600 a year of a mounting piece that joins a wheel reducer to the steel arm carrying it. Datum is the middle of the reducer's top face, 96 mm long (x) and 80 wide (y). That face has M8 threads at x ±34, y ±28 and two 8 mm dowels at x 0, y ±28. The arm is a 25 mm plate on the centre line, to be welded to your piece. Over the reducer only an 18 mm deep strip of it passes; behind x −52.5 it is about 140 mm deep and reaches well above and below the face. The wheel sits to one side, its middle at y 70 and its inner face at y 45, and pushes up with 3.0 kN. The same piece must serve the left and the right wheel.

The wheel's overhang is the problem: 3.0 kN × 70 mm twists the joint with 210 N m. The arm's 25 × 18 strip alone would see about 115 MPa in torsion, with bending on top. So the pad doesn't stop at the reducer. Two wings run 60 mm back, one on each side of the arm, and are welded along its deep part, where the twist does little harm. They taper from 27 to 12 mm wide. The slot between them is 26 mm, half a millimetre a side for the weld. The pad is 20 mm S355, a weldable steel, laser-cut. Bolt and dowel holes are finished after welding, since the heat moves them. It ends at y ±40, 5 mm from the turning wheel, and is symmetrical, so one shape serves both sides.

The part in build123d (millimetres):

```python
"""Reducer pad. Its two wings are welded along the deep part of the arm, and take the wheel's overhang past the neck."""

from build123d import *

def corners(x, y):
    return [(x, y), (-x, y), (-x, -y), (x, -y)]


def pair(x, y):
    return [(x, y), (-x, -y)]


CLEAR = {3: 3.4, 4: 4.5, 5: 5.5, 6: 6.6, 8: 9, 10: 11}  # ISO 273 medium
DOWEL_SLIP = 8.1
LENGTH = 1200
ARM_T = 25
PAD_T = 12
REDUCER_PAD_T = 20
WELD_GAP = 0.5
PAD_WING = 60
REDUCER = 96
REDUCER_W = 80
REDUCER_SCREWS = corners(34, 28)
REDUCER_DOWELS = pair(0, 28)


def through(points, diameter, plane=Plane.XY):
    with Locations([plane * Pos(x, y) for x, y in points]):
        Hole(diameter / 2, LENGTH)


REDUCER_PAD_LAP = 4

root, cheek = -REDUCER / 2 - REDUCER_PAD_LAP, ARM_T / 2 + WELD_GAP
half = [(REDUCER / 2, REDUCER_W / 2), (root, REDUCER_W / 2), (root - PAD_WING, cheek + PAD_T), (root - PAD_WING, cheek), (root, cheek)]
with BuildPart() as pad:
    with BuildSketch() as outline:
        Polygon(*half, *((x, -y) for x, y in half[::-1]), align=None)
        fillet([v for v in outline.vertices() if abs(v.Y) > cheek + 1], 5)
    extrude(amount=REDUCER_PAD_T)
    through(REDUCER_SCREWS, CLEAR[8])
    through(REDUCER_DOWELS, DOWEL_SLIP)

result = pad.part
```
